Crates on our carrier's load bed must not slide off the back. Design the bar that closes the rear, between the two side rails.

The side rails are round tubes of 30 mm diameter, level and parallel, with their centres 740 mm apart. Your bar joins them at right angles, at the same height, and is welded at both ends. Between them nothing else supports it.

The worst push is 1 kN level and to the rear, when a reversing machine brakes with 200 kg aboard. A crate spreads it over the middle 600 mm. A light antenna bracket will also be welded on at mid-length, cut to suit your section.

The bar stands outdoors and is coated together with the rails. One per machine, 100 machines a year.

Between the side rails' surfaces the bar spans 710 mm. Treated as simply held at its ends, with 1 kN over the middle 600 mm, it carries 500 N x 205 mm = 103 N m.

Round tube of 25 mm with a 2 mm wall has a modulus of 770 mm³, so it sees 133 MPa, against 235 MPa for S235. I keep it thinner than the 30 mm rails on purpose: each end then lands wholly on the rail's side, with room for a weld all round.

The tube is sawn to 720 mm, which stops 10 mm short of each rail's centre, then coped at both ends to a 15 mm radius. The saddle sits against the rail at the middle of the joint; at its tips a gap of under 2 mm is left for the weld to fill. Both copes face the same way, so one notching jig makes them.

CAD program (build123d, mm):

```python
"""Rear rail."""

import math
from build123d import *

RAIL_D = 30
RAIL_X = 370
RAIL_POST_D = 25
RAIL_POST_WALL = 2


def tan(degrees):
    return math.tan(math.radians(degrees))


def tube(d, wall, length, start=(0, 0), end=(0, 0)):
    """Round tube along z; each end is sawn at a mitre (toward x) and a bevel (toward y)."""
    with BuildPart() as part:
        with BuildSketch(Plane.XY.offset(-d)):
            Circle(d / 2)
            Circle(d / 2 - wall, mode=Mode.SUBTRACT)
        extrude(amount=length + 2 * d)
        for z, (mitre, bevel), keep in ((0, start, Keep.TOP), (length, end, Keep.BOTTOM)):
            split(bisect_by=Plane((0, 0, z), z_dir=(-tan(mitre), -tan(bevel), 1)), keep=keep)
    return part.part


COPE = 10  # a coped end stops this far short of the rail's centre line
RAIL_CROSS_L = 2 * (RAIL_X - COPE)
length = RAIL_CROSS_L
centres = [-COPE, RAIL_CROSS_L + COPE]

with BuildPart() as part:
    add(tube(RAIL_POST_D, RAIL_POST_WALL, length))
    with Locations(*((0, 0, z) for z in centres)):
        Cylinder(RAIL_D / 2, 2 * RAIL_D, rotation=(0, 90, 0), mode=Mode.SUBTRACT)

result = part.part
```
